Folded solar panels shake against each other during a satellite's launch. The outermost panel of each wing is hinged at its bottom edge and clamped well inside its outline, so its two top corners can beat on the panel beneath. The facing skins are 0.5 mm aluminium on light honeycomb, 20 mm apart, with no cells between them. Something is needed at each corner, 60 mm in from the side edge and 40 mm below the top. It meets about 100 N. In orbit the panels must part freely. With two wings, the year's need is four.

The corners need a soft stop that is already touching, because any free gap would let the panel gather speed. I fill the 20 mm gap with a disc of silicone, 20 mm across, that stands 21 mm above the skin. At just 20 mm it would have no squeeze, and sheet this thick can come up to a millimetre thin, which would leave just such a gap. So each disc is packed up on its adhesive to a 21 mm gauge; closing the stack then squeezes it by 1 mm, with about 30 N.

At 100 N the pressure is 100 / 314 = 0.3 MPa. The rubber gives a little and damps the motion, while a hard block would dent the thin skin. A height close to the diameter keeps the disc from folding over sideways.

It is bonded to the outer panel only. Its other face just rests on the neighbour, so the panels part when the wing opens. Silicone also stays flexible in the cold. Disc and adhesive are both silicone of a low-outgassing grade, which in the vacuum test of ASTM E595 loses at most 1% of its mass and leaves at most 0.1% as condensate, because ordinary silicone gives off oils in vacuum that settle on solar cells and mirrors. The model below shows disc and adhesive as one piece, 21 mm high before the stack is closed. Sticking after long storage should be checked by a pull test.

Four discs do not justify a mould, so they are cut by water jet from 20 mm sheet. A laser would char silicone this thick and leave a powdery edge.

The part in build123d (millimetres):

```python
"""Panel snubber. Keeps the outer panel's free corners from beating on the panel under it."""

from build123d import *

WING_T = 20
WING_PITCH = 40
SNUBBER_D = 20
SQUEEZE = 1  # the adhesive packs the disc up until it stands this much higher than the gap


def disc(radius):
    with BuildSketch() as sketch:
        Circle(radius)
    return sketch.sketch


def plate(shape, thickness, *holes):
    """A flat piece on z = 0. Holes are (diameter, places)."""
    with BuildPart() as part:
        with BuildSketch():
            add(shape)
            for diameter, places in holes:
                with Locations(*places):
                    Circle(diameter / 2, mode=Mode.SUBTRACT)
        extrude(amount=thickness)
    return part.part


# Disc and adhesive together, before the stack is closed; both are low-outgassing silicone (ASTM E595)
result = plate(disc(SNUBBER_D / 2), WING_PITCH - WING_T + SQUEEZE)
```
